A blower in the side box of an air shower stands on rubber feet and would sway at its top. One more rubber mount, with an M6 stud 10 mm long, steadies it there; this part holds the fixed end of that mount.

The datum is the middle of the mount's end face, with the stud pointing outward. A horizontal deck lies 88 mm above, and the box's upright skin 16.7 mm outward; both are thin stainless sheet and may be welded to. To one side, the blower's outlet frame begins 44 mm from the axis. Return air flows past to the blower's inlet, so the part should block little of it. The mount has a stiffness of 25 N/mm and moves up to 2 mm, which makes 50 N either way along its axis. 800 a year.

Deck and skin meet in a corner, so a strip that bridges it is held at both ends and needs no gusset. I fold it from 1.21 mm stainless steel 304, the same metal as the sheets it is spot welded to.

From the top, a 20 mm flange lies under the deck. The web drops past the mount, steps outward 18 mm below its axis, and ends in a 20 mm flange on the skin. All three bends are parallel, so a laser-cut strip and a press brake make it.

With 50 N on a web held 87 mm above and 18 mm below, the moment is 50 x 87 x 18 / 105 = 746 N mm. The strip is 60 mm wide, less the 8.7 mm hole for a press-in M6 nut, and 51.3 x 1.21² / 6 = 12.5 mm³ gives 60 MPa. That width reaches 30 mm from the axis, 14 mm clear of the outlet frame, and leaves the air free to pass on both sides.

CAD program (FreeCAD, mm):

```python
"""Blower stay. Bridges the corner of deck and skin, and carries the upper mount."""

import FreeCAD as App
import Part
from FreeCAD import Vector
from math import sin, tan

SKIN = 0.91
SHEET = 1.21
CHEEK_T = SHEET
CLINCH = {4: (5.4, 7.9, 2), 5: (6.4, 8.7, 2), 6: (8.7, 11, 4)}  # self-clinching nuts: hole, body, height
WIDTH = 1290
X_OUT = WIDTH / 2
X_SKIN = X_OUT - SKIN
FLANGE = 20
Z_DECK = 540
X_FAN, Z_FAN = 524, 316
CUP_T = 2
SCROLL_W = 74
SCROLL_FROM = CUP_T + CHEEK_T
SCROLL_TO = SCROLL_FROM + SCROLL_W + CHEEK_T
MOUNT_H = 25
STAY_RISE, STAY_W, STAY_RIM = 136, 60, 18  # height of the upper mount over the blower's axis, width of its stay, and drop from the mount's axis to the underside of the step
X, Y = Vector(1, 0, 0), Vector(0, 1, 0)

UPPER_MOUNT = Vector(X_FAN + SCROLL_TO, 0, Z_FAN + STAY_RISE)
STAY = UPPER_MOUNT + X * MOUNT_H


def outline(*points):
    """A closed face in the XZ plane through points (x, z); (x, z, r) rounds that corner."""
    spots, corners, edges = [Vector(p[0], 0, p[1]) for p in points], [], []
    for k, (spot, point) in enumerate(zip(spots, points)):
        if len(point) == 2:
            corners.append((spot,))
            continue
        back, ahead = ((spots[i % len(spots)] - spot).normalize() for i in (k - 1, k + 1))
        half = back.getAngle(ahead) / 2
        reach, bulge = point[2] / tan(half), point[2] / sin(half) - point[2]
        middle = spot + (back + ahead).normalize() * bulge
        corners.append((spot + back * reach, middle, spot + ahead * reach))
    for corner, following in zip(corners, corners[1:] + corners[:1]):
        if len(corner) == 3:
            edges.append(Part.Arc(*corner).toShape())
        edges.append(Part.makeLine(corner[-1], following[0]))
    return Part.Face(Part.Wire(edges))


skin, deck = X_SKIN - STAY.x - SHEET, Z_DECK - STAY.z - SHEET
inner, outer = SHEET, 2 * SHEET  # bend radii

section = outline(
    (-FLANGE, deck),
    (0, deck, inner),
    (0, -STAY_RIM, outer),
    (skin, -STAY_RIM, inner),
    (skin, -STAY_RIM - FLANGE),
    (skin + SHEET, -STAY_RIM - FLANGE),
    (skin + SHEET, -STAY_RIM + SHEET, outer),
    (SHEET, -STAY_RIM + SHEET, inner),
    (SHEET, deck + SHEET, outer),
    (-FLANGE, deck + SHEET),
)
stay = section.translated(Y * (-STAY_W / 2)).extrude(Y * STAY_W)

reach = 8
stay = stay.cut(Part.makeCylinder(CLINCH[6][0] / 2, 2 * reach, X * -reach, X))

result = stay
Part.show(result)
```
